A toy robot has a round power button in its curved chest. This part frames the button, guides it and keeps it from falling out. Datum: the flat plate behind the button, on the button's axis; z forward, y up.

- Chest: surface at z = 14.8 on the axis. At 15 mm out it lies 1.7 mm further back at the sides and 2.6 mm at the top, and 1.3 mm further forward at the bottom. Its hole is 30.6 mm at z = 15 and widens inward by 2.5 degrees a side.
- Button: 27 mm across at z = 15, widening inward by 0.6 degrees a side. At rest its six keys lie from z = 2 to 3.6 and reach a radius of 15.6 mm. They stand every 60 degrees from 30; the one at 90 degrees is 5 mm wide, the others 3.
- The button moves 0.9 mm inward and must also work when pressed at its edge.
- Two 2.6 mm screws at x = ±21 come from behind, into bosses that end at z = 1.2.
- 30,000 a year.

The ring has to guide the button without jamming it when a child presses one edge. I mould it in ABS, with the bore and key slots formed by the core.

The wall is 1.5 mm: 30.4 mm outside and 27.4 mm inside at the chest. That leaves 0.1 mm to the hole and 0.2 mm round the button. The bore widens inward by 2.5 degrees against the button's 0.6, so the button can rock.

Six slots run from the back face to z = 3.6. Their ends catch the keys and stop the button coming out forward, while the open side lets it drop in from behind. Each slot is 1.2 mm wider than its key, and the 5 mm key fits only one slot, so the button can't go in turned.

The front follows the chest and stands 0.6 mm proud of it. Two ears, 7 mm wide and 1.2 mm thick, fill the gap between bosses and plate, so the same screws clamp both pieces.

CAD program (CadQuery, mm):

```python
"""Button ring."""

import math
import cadquery as cq

CLEAR = 3
EGG = [(21.5, 37, 31), (23.5, 45, 38.5), (27, 53, 46), (33, 59.5, 52), (45, 65, 56.8), (64, 66.3, 58), (86, 65, 57.3), (101, 62.4, 55.8),
       (114, 59.3, 53.3), (125, 55.5, 50.2), (133, 51.3, 46.7), (141, 44.8, 41.7), (148, 36.2, 34.8), (152, 29.7, 29.7), (154, 25.5, 26)]
EGG_PAST = 2.5  # each half is widest this far beyond the seam, which gives it draft
BUTTON_Z, BUTTON_D, RING_D, BUTTON_PLAY = 98, 27, 30.4, 0.4
RING_PROUD = 0.6
RING_DRAFT = 2.5  # the bore widens inward, so that the cap can rock when it is pressed at its edge
BUTTON_Y, BUTTON_SCREW_X, RING_EAR, RING_EAR_T = -41.4, 21, 7, 1.2  # the ring's back
CAP_LIFT = 2
CAP_KEYS = {a: 5 if a == 90 else 3 for a in range(30, 360, 60)}  # angle and width: one is wide, so that it fits one way
CAP_KEY_T = 1.6
CAP_KEY_PLAY = 1.2

BUTTON = cq.Location((0, BUTTON_Y, BUTTON_Z), (1, 0, 0), 90)


def tan(degrees):
    return math.tan(math.radians(degrees))


def oval(half, deep, z, count=24):
    """A closed outline at height z."""
    points = []
    for k in range(count):
        a = math.radians(360 * k / count + 45)
        points.append(cq.Vector(half * math.cos(a), deep * math.sin(a), z))
    return cq.Wire.assembleEdges([cq.Edge.makeSpline(points, periodic=True, parameters=list(range(count + 1)))])


def egg(wall=0, steps=30):
    """The skin of the body's front half, one wall further in."""
    profile, sections = cq.Edge.makeSpline([cq.Vector(*row) for row in EGG]), []
    for k in range(steps + 1):
        z, half, deep = profile.positionAt(k / steps).toTuple()
        slope = profile.tangentAt(k / steps)
        inward = cq.Vector((slope.y + slope.z) / 2, -slope.x, 0).normalized() * wall
        section = oval(half + inward.y, deep + inward.y + EGG_PAST, z + inward.x)
        sections.append(section.moved(cq.Location((0, EGG_PAST, 0))))
    return cq.Solid.makeLoft(sections)


def chest(proud):
    """The chest's skin, standing proud by so much, in the button's frame."""
    return cq.Workplane(obj=egg(-proud).moved(BUTTON.inverse))


def button_r(d, z, draft=RING_DRAFT):
    """The ring is drafted: d holds at the chest."""
    return d / 2 + (15 - z) * tan(draft)


def cone(d, height):
    return cq.Workplane(obj=cq.Solid.makeCone(button_r(d, 0), button_r(d, height), height))


inner, tall = BUTTON_D + BUTTON_PLAY, 20

ears = (
    cq.Workplane("XY")
    .slot2D(2 * BUTTON_SCREW_X + RING_EAR, RING_EAR)
    .pushPoints([(-BUTTON_SCREW_X, 0), (BUTTON_SCREW_X, 0)])
    .circle(CLEAR / 2)
    .extrude(RING_EAR_T)
)

ring = cone(RING_D, tall).intersect(chest(RING_PROUD)).union(ears).cut(cone(inner, tall))

# The cap's keys run in these, and stop against their ends.
for a, wide in CAP_KEYS.items():
    slot = (
        cq.Workplane("XY")
        .box(6, wide + CAP_KEY_PLAY, CAP_LIFT + CAP_KEY_T, centered=(True, True, False))
        .translate((RING_D / 2, 0, 0))
        .rotate((0, 0, 0), (0, 0, 1), a)
    )
    ring = ring.cut(slot)

result = ring
```
